In the middle of a remote-controlled model truck, a pair of uprights holds the drive gears between them and a gear motor on each outer side. The main shaft passes through both, and heights count from its axis: an idler shaft runs at 22 mm and the motors' shaft at 40, all three cross-shaped, 4.7 mm across with ribs 1.8 mm thick, and on the centre line. The motor is held by two 5 mm friction pins at height 40, 8 mm to each side, and may stall at 0.4 N m. Rails 7.8 mm thick, with 4.9 mm holes counterbored 6 mm wide and 0.8 mm deep at each end, have their inner faces 20.1 mm out on both sides, at -16, 16, 40 and 56. At height 32, outside those faces, a shock absorber's eye (4.9 mm bore, 7.8 wide, centred 24 mm out) must turn, with a 3.8 mm retaining bush beyond it; it pushes along the truck with up to 45 N. With every wheel slipping, the idler shaft loads each upright sideways with 74 N. Two are needed, once.

The sideways gear load is the largest, so it should take the shortest way. The main shaft and the motors' shaft push the same upright the other way with about 37 N each, so the web carries the load from bore to bore, and little of it reaches the rails. At the idler's bore the web bends with at most 37 · 22 = 814 N mm; 11 mm wide less the bore, it has a section modulus of 143 mm³, which makes 6 MPa. On a bore 6.8 mm long between its lead-ins, 74 N on a single 1.8 mm rib of the cross shaft is 6 MPa.

The part is a PA12 powder print, laid flat so that everything standing out sideways lies along the layers. Eight split pins snap into the rails. At height 32 the bar ends instead in a cross-shaped stub that reaches 31.9 mm out, long enough for the eye and the bush that grips it. The push acts 4.1 mm from the stub's root: 45 · 4.1 / 6.7 = 28 MPa, the highest stress worked out here.

Two counterbored holes beside the motor shaft take the motor's pins. A stall puts 0.4 / 0.016 = 25 N on each.

CAD program (build123d, mm):

```python
"""Motor mount."""

from functools import cache
from build123d import *

U = 8  # pitch of holes and studs
GAP = 0.1  # each element stays this far inside its grid space
THICK, WIDE = 7.8, 7.4  # a beam along and across its holes
HOLE, COUNTERBORE, COUNTERBORE_DEPTH = 4.9, 6, 0.8  # a counterbore of 6.2 leaves too thin a rim
FRICTION_PIN = 4.96
PIN_LIP = 5.5
LIP_ACROSS, LIP_LAND, LIP_LONG, LIP_LEAD = 4.8, 0.2, 0.7, 40  # a lip stands out only the way its legs bend: closed, it is round and passes the hole
STUB_SLOT, STUB_SLOT_DEPTH = 1.8, 7  # the solid legs of a printed-on pin bend with 2.1 % of strain
SHAFT = 4.7
RIB = 1.8
LEAD_IN = 0.5
RAIL_Y = 3 * U
LOW, MID, TOP, DECK = -2 * U, 2 * U, 5 * U, 7 * U
WEB = 11
CUP_R = (4.25, 5.85)
THIN = 3.8  # height of the cup, which this part does without
IDLER_LEVEL, MOTOR_LEVEL = 22, TOP
SHOCK_LEVEL = 4 * U
STANDING = (Align.CENTER, Align.CENTER, Align.MIN)


def prism(outline, half=THICK / 2):
    """An outline of the XY plane, carried that far to each side."""
    with BuildPart() as body:
        extrude(outline, amount=half, both=True)
    return body.part


@cache
def pin_hole():
    """The system's hole along Z, with a counterbore at each end."""
    seat = THICK / 2 - COUNTERBORE_DEPTH
    half = [(HOLE / 2, seat), (COUNTERBORE / 2, seat), (COUNTERBORE / 2, THICK / 2), (0, THICK / 2)]
    with BuildPart() as hole:
        with BuildSketch(Plane.XZ):
            Polygon(*[(r, -z) for r, z in half[::-1]], *half, align=None)
        revolve(axis=Axis.Z)
    return hole.part


@cache
def cross(less=0.0):
    """Section of a cross shaft; less makes it a hole that grips."""
    with BuildSketch() as section:
        Rectangle(2 * SHAFT, RIB - less)
        Rectangle(RIB - less, 2 * SHAFT)
        Circle((SHAFT - less) / 2, mode=Mode.INTERSECT)
    return section.sketch


@cache
def lip(ramp=0):
    """The catch at the end of a split pin, from its holding face at z = 0 to its tip; the legs bend along X. With a ramp on its back it can be pulled out."""
    with BuildPart() as catch:
        for start, long, taper in ((0, LIP_LAND, 0), (LIP_LAND, LIP_LONG - LIP_LAND, LIP_LEAD), *([(0, -LIP_LONG, ramp)] if ramp else [])):
            with BuildSketch(Plane.XY.offset(start)):
                SlotOverall(PIN_LIP, LIP_ACROSS)
            extrude(amount=long, taper=taper)
    return catch.part


def on_end(x, way=1):
    """Place of a lip whose tip lies at x, on a pin that points that way along X."""
    return Plane((x - way * LIP_LONG, 0, 0), x_dir=(0, 1, 0), z_dir=(way, 0, 0))


@cache
def bearing_hole(half=THICK / 2):
    """A shaft's hole along Z, with a lead-in at each end."""
    side = [(HOLE / 2, half - LEAD_IN), (HOLE / 2 + LEAD_IN, half), (0, half)]
    with BuildPart() as hole:
        with BuildSketch(Plane.XZ):
            Polygon(*[(r, -z) for r, z in side[::-1]], *side, align=None)
        revolve(axis=Axis.Z)
    return hole.part


@cache
def pin_stub(diameter=FRICTION_PIN):
    """A split pin that is one with its element, along +X from its grid face."""
    with BuildPart() as stub:
        with BuildSketch(Plane.YZ.offset(-0.5)):
            Circle(diameter / 2)
        extrude(amount=U - GAP - LIP_LONG + 0.5)
        with Locations(on_end(U - GAP)):
            add(lip())
        with Locations((U, 0)):
            Box(2 * STUB_SLOT_DEPTH, STUB_SLOT, U, mode=Mode.SUBTRACT)
    return stub.part


def slab(corners, half=THICK / 2):
    """A flat polygon."""
    with BuildSketch() as outline:
        Polygon(*corners, align=None)
    return prism(outline.sketch, half)


def block(x0, x1, y0, y1, half=THICK / 2):
    return slab([(x0, y0), (x1, y0), (x1, y1), (x0, y1)], half)


def make_shaft(length):
    """Cross shaft along X, length in pitches."""
    half = length * U / 2 - GAP
    with BuildPart() as shaft:
        extrude(Plane.YZ * cross(), amount=half, both=True)
        with BuildSketch():
            Polygon((-half, 0), (half, 0), (half, SHAFT / 2 - 0.5), (half - 1, SHAFT / 2 + 0.5), (1 - half, SHAFT / 2 + 0.5), (-half, SHAFT / 2 - 0.5), align=None)
        revolve(axis=Axis.X, mode=Mode.INTERSECT)
    return shaft.part


def bulkhead(levels, shafts, pivots=(), cup=True):
    """An upright web with a hole for each shaft, and cross bars, each ending in two pins for the rails, or at a pivot in two cross-shaped stubs; X is across the truck, Y up.

    A cup can stand on its +Z face, round the main shaft; this part has none.
    """
    side = RAIL_Y - U / 2
    with BuildPart() as part:
        add(block(-WEB / 2, WEB / 2, LOW, max(levels)))
        for level in (*levels, *pivots):
            add(block(GAP - side, side - GAP, level - WIDE / 2, level + WIDE / 2))
        if cup:
            with BuildSketch():
                Circle(CUP_R[1])
                with Locations((U, 0)):
                    Rectangle(2 * U, 2 * U, mode=Mode.SUBTRACT)
            extrude(amount=THICK / 2 + THIN)
            with Locations((0, 0, THICK / 2)):
                Cylinder(CUP_R[0], THIN, align=STANDING, mode=Mode.SUBTRACT)
        with Locations(*[(0, level) for level in (0, *shafts)]):
            add(bearing_hole(), mode=Mode.SUBTRACT)
        for level in (*levels, *pivots):
            with Locations((0, level)), PolarLocations(side, 2):
                add(make_shaft(1.6).moved(Pos(5.6, 0)) if level in pivots else pin_stub())
    return part.part


with BuildPart() as mount:
    add(bulkhead((LOW, MID, TOP, DECK), (IDLER_LEVEL, MOTOR_LEVEL), pivots=(SHOCK_LEVEL,), cup=False))
    with Locations((U, MOTOR_LEVEL), (-U, MOTOR_LEVEL)):
        add(pin_hole(), mode=Mode.SUBTRACT)

result = mount.part
```
